In the hand-operated tap changer of an oil-filled 10 kV transformer, a sliding rack carries three live contact bridges. This part guides the rack from above and bears the lower end of its drive shaft.

Datum: the underside, midway between two M10 bolts 718 mm apart; y runs through the bolts, x across.
- Rack: 580 mm long, moving 44 mm each way along y. Its tongue, 16 mm wide and 4 mm high, lies at x = 44.
- A block 50 mm long under each bolt, from x = -20 to 70, has the same tongue.
- Shaft: a 15.94 mm journal at x = 0, y = -145, thickening to 20 mm at z = 20.5.
- A 25 mm post bears on the top at each bolt.
- Springs press the rack up at y = -262, 0 and 262, each with 5 mm x 4.3 N/mm = 21 N. Bow: at most 1 mm.
- Shaft and posts are earthed.
- Mineral oil up to 100 °C.
- 300 a year.

Live bridges lie below this bar and earthed posts stand on it, so it has to insulate as well as guide. Phenolic laminate does both in hot oil. The bar is sawn from 20 mm sheet to 768 x 90 mm, which covers both end blocks and lies 0.5 mm below the shaft's shoulder until the springs bow it.

Groove, bearing and bolt holes are milled in one set-up, because the distance from shaft to groove sets how the rack meshes. The groove is 16.2 mm wide, for 0.1 mm of play on each side of the tongue. At 4.5 mm deep it clears the tongue's top, so the rack slides on the flat underside. It runs the whole length, and the blocks' tongues line up in it with the rack's.

The shaft turns slowly by hand, so a plain 16.1 mm hole in the laminate serves as its bearing.

The middle spring bows the bar by 21 x 718³ / (48 x 7,000 x 55,000) = 0.4 mm. The outer two add about 0.3 mm; creep has to be tested. At the shaft the three together bow the bar by 0.6 mm, more than the 0.5 mm under the shoulder, so the two touch. Even with the middle at the 1 mm limit, which is 0.8 mm at the shaft, the bar presses there with only about 0.3 mm x 70 N/mm = 21 N. That adds some 0.04 N m of friction to the shaft, which the hand easily overcomes.

The model, in build123d:

```python
"""Guide bar."""

from build123d import *

TAP_Y = -145
GLAND_BORE = 16
TAPS = 5
STUD_PITCH = 22
STUD_OUT = 44
RACK_L = 580
RACK_TRAVEL = STUD_PITCH * (TAPS - 1) // 2
TONGUE_W, TONGUE_H = 16, 4
SWITCH_W = 90
SWITCH_OUT = 25
BLOCK_L = 50
GUIDE_BAR_T = 20
SWITCH_L = RACK_L + 2 * (RACK_TRAVEL + BLOCK_L)
SWITCH_BOLT_Y = (SWITCH_L - BLOCK_L) / 2
SWITCH_HOLE = 11
GROOVE_W, GROOVE_DEPTH, GUIDE_BAR_HOLE = TONGUE_W + 0.2, TONGUE_H + 0.5, GLAND_BORE + 0.1
UP = (Align.CENTER, Align.CENTER, Align.MIN)
CUT = Mode.SUBTRACT


def switch_bar(thickness):
    with BuildPart() as p:
        with Locations((SWITCH_OUT, 0)):
            Box(SWITCH_W, SWITCH_L, thickness, align=UP)
        with GridLocations(0, 2 * SWITCH_BOLT_Y, 1, 2):
            Hole(SWITCH_HOLE / 2)
    return p.part


with BuildPart() as p:
    add(switch_bar(GUIDE_BAR_T))
    with Locations((STUD_OUT, 0)):
        Box(GROOVE_W, SWITCH_L, GROOVE_DEPTH, align=UP, mode=CUT)
    with Locations((0, TAP_Y)):
        Hole(GUIDE_BAR_HOLE / 2)

result = p.part
```
